One shaft per kit, 50,000 a year, carries the whole gearbox of a toy arm and turns it at 150 rpm.

Measured from its middle: a worm wheel drives it at 0, with a hub reaching to ±16.2 mm. Collars sit at ±39 mm, and bushes run in the console's saddles, the outermost ending at ±61.8 mm. All these hubs have hexagonal bores, 1.93 mm across the flats, and must not slip. Four clutch plates with bores of 2.08 mm must slide along the shaft while turning with it. Each of the four clutches takes up to 48 N mm, two on each side of the wheel. Springs push the outermost bushes outward with 29 N, and the shaft must hold them there. Guards on both flanks leave room to ±64.4 mm. Everything is threaded on from the ends by hand.

The bores ask for a bar 2 mm across the flats. It grips the 1.93 mm hubs and lets the 2.08 mm plates slide, and it needs no keys or flats. Drawn hexagon bar comes in this form, so only the length and the ends need work. Free-cutting steel suits that, though a toy sold in the US needs a lead-free grade.

Two clutches on one side put 96 N mm into the bar. With a torsional section of about 1.5 mm³ that is 64 MPa, which is low for steel.

A head on the bar would stop the parts from going on, so the bushes are held by E-clips. I turn a groove at each end, 1.5 mm in diameter and 0.45 mm wide, starting at 61.8 mm, where the bush ends. No torque passes there, and 29 N on 1.77 mm² is 16 MPa. The bar is 126.6 mm long. That leaves about 1 mm of steel outside each groove and 1.1 mm to the guards.

Square ends would miss the assembly by hand: the bar is 0.07 mm larger than the hubs' bores, and the worm wheel and the two inner bushes have no lead-in on the side where it enters. So I give both ends a 45° chamfer down to 1.6 mm in diameter, which enters the bores with 0.33 mm to spare. It is about 0.35 mm long at the corners. About 0.7 mm of full hexagon stays outside each groove, and the clip's 29 N shears it at only 9 MPa.

CAD program (FreeCAD, mm):

```python
"""Selector shaft. About its middle. The clips in its grooves take the push of the outer clutch springs."""

import math
import FreeCAD as App
import Part
from FreeCAD import Vector

HEX = 2  # across the flats


def polar(radius, angle):
    return radius * math.cos(math.radians(angle)), radius * math.sin(math.radians(angle))


SELECTOR_X = 39
SELECTOR_SHAFT = 126.6
OUTER_RIB = (20.5, 22.1)
BUSH_END = OUTER_RIB[1] + 0.7
CLIP_GROOVE_AT, CLIP_GROOVE_D, CLIP_GROOVE_WIDTH = SELECTOR_X + BUSH_END, 1.5, 0.45  # DIN 6799, size 1.5
END_D, LEAD = 1.6, 0.4  # the chamfered ends start freely in bores 1.93 across the flats; the chamfer's cut runs out past the corners


def hexagon(across, z):
    points = [Vector(*polar(across / math.sqrt(3), 60 * k), z) for k in range(6)]
    return Part.Face(Part.makePolygon(points + points[:1]))


shaft = hexagon(HEX, -SELECTOR_SHAFT / 2).extrude(Vector(0, 0, SELECTOR_SHAFT))
for side in (1, -1):
    way = Vector(0, 0, side)
    groove = way * CLIP_GROOVE_AT
    ring = Part.makeCylinder(3 / 2, CLIP_GROOVE_WIDTH, groove, way)
    ring = ring.cut(Part.makeCylinder(CLIP_GROOVE_D / 2, CLIP_GROOVE_WIDTH, groove, way))
    shaft = shaft.cut(ring)
    start = way * (SELECTOR_SHAFT / 2 - LEAD)
    chamfer = Part.makeCylinder(3 / 2, LEAD, start, way)
    chamfer = chamfer.cut(Part.makeCone(END_D / 2 + LEAD, END_D / 2, LEAD, start, way))
    shaft = shaft.cut(chamfer)  # 45 degree chamfer

result = shaft
Part.show(result)
```
